Foam rings slide down a robot's 58 degree ramp and must come to rest at its foot, ready to be thrown. One stop a year is needed.

- The ramp's two side rails are 25 mm square tubes, 494 mm over their outer faces, with centres 234.5 mm either side of the middle. Each has a hole for an M5 screw, 150 mm up the ramp.
- Square to the ramp, from its floor: the rails' top faces are at 25 mm, and the clear cover's underside is at 60 mm.
- The floor sheet starts 165 mm up the ramp.
- The ring is 356 mm across, 51 mm thick and 235 g. It arrives with about 1.2 J and gives about 20 mm, so it pushes with up to 120 N.
- Indoor use; students should be able to replace it.

A straight bar across both rails is enough, and planed pine is cheap and easy for students to saw and drill again. It is 494 mm long, flush with the rails' outer faces.

The bar is 36 mm high. Standing on the rails, it reaches from 25 to 61 mm above the floor, just past the cover's level, so a ring cannot ride over it. It overlaps the 51 mm ring by 26 mm.

Along the ramp it is 19 mm wide, and its upper face ends 5.5 mm short of the floor sheet. A 120 N push at the middle, between screws 469 mm apart, makes 14 N m. On a section 36 mm high and 19 mm wide that is 6.5 MPa, low for pine. A 5.5 mm hole over each rail takes an M5 screw straight through bar and tube.

CAD program (build123d, mm):

```python
"""Batten. The stop that the ring rests on.

x runs across the ramp and y up it, from the line of the screws; z = 0 lies on the rails' top faces, 25 mm above the ramp's floor.
"""

from build123d import *

TUBE = 25
NO_4 = 2.84
CLEAR = {NO_4: 3.2, 4: 4.5, 5: 5.5, 6: 6.6, 8: 9, 10: 10.5}
INNER_Y = 247
TUBE_Y = INNER_Y - TUBE / 2
BATTEN_W = 19
BATTEN_H = 36
BOTTOM = (Align.CENTER, Align.CENTER, Align.MIN)
CUT = Mode.SUBTRACT


def holes(d, points, plane=Plane.XY):
    """A sketch of round holes on a plane."""
    with BuildSketch(plane, mode=Mode.PRIVATE) as drilled:
        with Locations(*points):
            Circle(d / 2)
    return drilled.sketch


with BuildPart() as batten:
    Box(2 * INNER_Y, BATTEN_W, BATTEN_H, align=BOTTOM)
    extrude(holes(CLEAR[5], [(s * TUBE_Y, 0) for s in (1, -1)]), BATTEN_H, mode=CUT)

result = batten.part
```
